A drone's stabilised camera hangs on four rubber balls below and ahead of the nose. This piece carries the front two from the body. Datum: x from the middle plane, y from mid-body with the nose toward minus, z above the ground.

The nose is flat at y -137.5, with M3 inserts at x ±16, z 276. The balls' upper necks sit at x ±67.4, y -193.6, z 211.8. Each neck buttons into an 8 mm hole, 3 mm deep, with lips 10.8 across on both faces. Its axis leans 30° outward, away from a vertical line at x 0, y -141. Two stays from the belly meet you from below at x ±34, y -170, z 235.8, and each takes an M2 screw.

The camera weighs up to 0.93 kg; allow 3 g, half of it at the front, so 7 N at each neck. It hangs out in the rain. Make 20,000 a year.

Two necks and a nose plate can be joined by bars that lie in one slanting plane. I use that: an A-frame of round 5 mm bars with a cross bar, die-cast in A380 and parted in the plane of the bars, with no slides.

If a bar stood alone, 7 N at 67 mm would give 0.47 N m, or 38 MPa on 12.3 mm³. The cross bar and stays bring that down, and the alloy yields near 160.

The cross bar is flat underneath, so the stays seat squarely. A 3 mm tab lies on the nose with two 3.4 mm holes.

The eyes lean out of the casting plane. Their rims are bevelled at 40° both ways so they still leave the die, and the parting rises round them. All holes are drilled in a jig afterwards, which keeps the slanting ones true. The two in the cross bar, drawn at 2 mm, are drilled 1.6 mm and tapped M2, as the stays' screws grip there. Paint keeps the weather off.

The part in build123d (millimetres):

```python
"""Front bracket. An A-frame of round bars, drawn flat in their own plane. To stand it in its place, turn it 47.7 degrees about x, then move its origin to y -140.4, z 270.4."""

from math import atan2, copysign, cos, degrees, radians, tan
from build123d import *

FRONT_Y = -137.5
YAW_Y = -141
DAMPER_R, DAMPER_Z, DAMPER_LEAN, DAMPER_HEADINGS = 81, 204, 30, (-38, 47)  # about the yaw axis; the balls lean outward and aim at the camera
DAMPER_H = 15
NECK_D = 8
RING_EYE_D = 15
EYE_T = 3
EYE_BEVEL = 40
DAMPER_LIP = 5.4
BRACKET_SCREW_X, BRACKET_SCREW_Z, ROD_D, HOOP_CORNER, HOOP_BEND, CROSS_BAR_S, TAB_CHAMFER_Z = 16, 276, 5, (27, -140.4, 270.4), 14, 44, 5.2
STAY_X = 34
PLANES = {"z": (Plane.XY, 1), "x": (Plane.YZ, 1), "y": (Plane.XZ, -1)}


def slope(angle):
    return tan(radians(angle))


def both(half):
    """The left half of an outline or a pattern, and its mirror image."""
    return [*half, *[(-p[0], *p[1:]) for p in reversed(half)]]


def rect(u0, u1, v0, v1, radius=0):
    return [(u0, v0, radius), (u1, v0, radius), (u1, v1, radius), (u0, v1, radius)]


def contour(corners, level=0, inset=0, axis="z"):
    """A closed sketch through corners (u, v, radius), square to the axis at that level, drawn in by inset."""
    plane, sign = PLANES[axis]
    if sum(a[0] * b[1] - a[1] * b[0] for a, b in zip(corners, [*corners[1:], corners[0]])) < 0:
        corners = corners[::-1]
    points, bends = [Vector(c[0], c[1], sign * level) for c in corners], []
    for k, point in enumerate(points):
        a, b = (point - points[k - 1]).normalized(), (points[(k + 1) % len(points)] - point).normalized()
        turn = atan2(a.cross(b).Z, a.dot(b))
        point += Vector(0, 0, 1).cross(a + b) * (inset / (1 + a.dot(b)))
        if len(corners[k]) > 2 and corners[k][2]:
            radius = max(corners[k][2] - inset * copysign(1, turn), 0.3)
            run = radius * tan(abs(turn) / 2)
            bends.append([point - a * run, point + (b - a).normalized() * radius * (1 / cos(turn / 2) - 1), point + b * run])
        else:
            bends.append([point])
    edges = []
    for bend, following in zip(bends, [*bends[1:], bends[0]]):
        edges += [Edge.make_three_point_arc(*bend)] if len(bend) == 3 else []
        edges.append(Edge.make_line(bend[-1], following[0]))
    return Wire(edges).moved(plane.location)


def blend(*sections, axis="z"):
    """A ruled loft through sections (corners, level) or (corners, level, inset)."""
    return Solid.make_loft([contour(*section, axis=axis) for section in sections], ruled=True)


def stack(corners, *levels, axis="z"):
    """One outline lofted through levels (place, inset): draft, bevels and rounded edges."""
    return blend(*[(corners, *level) for level in levels], axis=axis)


def pad(corners, start, end, draft=0, axis="z"):
    """An extrusion from start to end that narrows by its draft."""
    if draft:
        return stack(corners, (start, 0), (end, abs(end - start) * slope(draft)), axis=axis)
    plane, sign = PLANES[axis]
    return Solid.extrude(Face(contour(corners, start, axis=axis)), plane.z_dir * sign * (end - start))


def turned(profile, u=0, v=0, axis="z"):
    """A profile (radius, place along the axis, corner radius) revolved about the axis through u, v."""
    plane, sign = PLANES[axis]
    face = Face(contour([(p[0], sign * p[1], *p[2:]) for p in profile], axis="y"))
    return Solid.revolve(face, 360, Axis.Z).moved(plane.location * Pos(u, v))


def post(u, v, d, start, end, draft=0, axis="z"):
    """A round boss or hole, d across at its start."""
    return turned([(0, start), (d / 2, start), (d / 2 - abs(end - start) * slope(draft), end), (0, end)], u, v, axis)


def rod_path(points, bend):
    """Straight runs through the points, joined by arcs of that radius."""
    points, edges = [Vector(point) for point in points], []
    start = points[0]
    for corner, following in zip(points[1:], points[2:]):
        a, b = (corner - start).normalized(), (following - corner).normalized()
        half = radians(a.get_angle(b)) / 2
        entry, leave = corner - a * bend * tan(half), corner + b * bend * tan(half)
        edges += [Edge.make_line(start, entry), Edge.make_three_point_arc(entry, corner + (b - a).normalized() * bend * (1 / cos(half) - 1), leave)]
        start = leave
    return Wire([*edges, Edge.make_line(start, points[-1])])


def rod(path, wide=ROD_D, high=ROD_D):
    """A round or oval bar, swept along a path."""
    plane = Plane(path @ 0, x_dir=Vector(0, 0, 1).cross(path % 0).cross(path % 0), z_dir=path % 0)
    section = Wire.make_circle(wide / 2, plane) if wide == high else Wire([Edge.make_ellipse(high / 2, wide / 2, plane, first, first + 180) for first in (0, 180)])
    return Solid.sweep(Face(section), path)


def pair(solid):
    """A feature of the left side, and its mirror image."""
    return [solid, solid.mirror(Plane.YZ)]


def cut(*solids):
    add(list(solids), mode=Mode.SUBTRACT)


YAW = Pos(0, YAW_Y)
DAMPER_PLACES = [YAW * Rot(0, 0, heading) * Pos(DAMPER_R, 0, DAMPER_Z) * Rot(0, DAMPER_LEAN, 0) for heading in (*DAMPER_HEADINGS, *[180 - h for h in reversed(DAMPER_HEADINGS)])]
UPPER_EYES, LOWER_EYES = ([place * Pos(0, 0, way * (DAMPER_H + EYE_T) / 2) for place in DAMPER_PLACES] for way in (1, -1))
HOOP_FALL = Vector(HOOP_CORNER) - UPPER_EYES[0].position
HOOP = Pos(0, *HOOP_CORNER[1:]) * Rot(degrees(atan2(HOOP_FALL.Z, HOOP_FALL.Y)), 0, 0)  # the plane of the front bracket
_, STAY_Y, STAY_Z = (HOOP * Pos(0, -CROSS_BAR_S)).position - Vector(0, 0, ROD_D / 2 - 0.5)  # the underside of its cross bar


def damper_eye():
    """The ring that takes a damper's neck. Its rim is bevelled both ways, so that it leaves the die aslant."""
    face = RING_EYE_D / 2 - EYE_T / 2 * slope(EYE_BEVEL)
    return turned([(0, -EYE_T / 2), (face, -EYE_T / 2), (RING_EYE_D / 2, 0), (face, EYE_T / 2), (0, EYE_T / 2)]).rotate(Axis.Z, 90)


def damper_seat(drilled):
    """The room for the damper's lips on both faces of an eye, and the hole between them."""
    lip, face = DAMPER_LIP + 0.4, EYE_T / 2
    rooms = [post(0, 0, 2 * lip, way * face, way * (face + 5), -EYE_BEVEL - 10).rotate(Axis.Z, 90) for way in (1, -1)]
    return rooms + [post(0, 0, NECK_D, -face, face)] * drilled


def hoop_path():
    """The front bracket in its own plane: from one eye up to the nose, and down to the other."""
    corner, eye = Vector(HOOP_CORNER[0], 0), (HOOP.inverse() * UPPER_EYES[0]).position
    foot = eye + (corner - eye).normalized() * (NECK_D / 2 + 0.6)
    return rod_path(both([(foot.X, foot.Y), (corner.X, 0)]), HOOP_BEND)


def bracket_tab():
    """The outline of the front bracket's screw tab, where it lies on the nose."""
    return both([(BRACKET_SCREW_X + 4, HOOP_CORNER[2] + 0.6), (BRACKET_SCREW_X + 4, BRACKET_SCREW_Z + 4, 4)])


drilled = True

eye, half = (HOOP.inverse() * UPPER_EYES[0]).position, ROD_D / 2 - 0.5
reach = HOOP_CORNER[0] - CROSS_BAR_S * (eye.X - HOOP_CORNER[0]) / eye.Y - 0.3
knuckle = eye + (Vector(HOOP_CORNER[0], 0) - eye).normalized() * (RING_EYE_D / 2 - 0.7)
with BuildPart() as part:
    add(rod(hoop_path()))
    with Locations(HOOP.inverse()):
        add(pad(bracket_tab(), FRONT_Y, FRONT_Y - 3, 4, "y"))
        bar = [(STAY_Y + y, STAY_Z + z, radius) for y, z, radius in both([(half, 0, 0.9), (half, 2 * half, half - 0.1)])]  # flat underneath, for the stays
        add(pad(bar, -reach, reach, axis="x"))
    cut(pad(rect(-30, 30, 0, 20), TAB_CHAMFER_Z, 2 * TAB_CHAMFER_Z))
    add(pair(turned([(0, -2.7), (2.8, -2.7, 0.7), (2.8, 2.7, 1.2), (0, 2.7)], knuckle.X, knuckle.Y)))  # where a bar runs into its slanting eye
    with Locations(*[HOOP.inverse() * place for place in UPPER_EYES[::3]]):
        add(damper_eye())
        cut(*damper_seat(drilled))
    if drilled:
        with Locations(HOOP.inverse()):
            cut(*pair(post(STAY_X, STAY_Y, 2, STAY_Z - 1, STAY_Z + 5)), *pair(post(BRACKET_SCREW_X, BRACKET_SCREW_Z, 3.4, FRONT_Y + 1, FRONT_Y - 4, axis="y")))

result = part.part
```
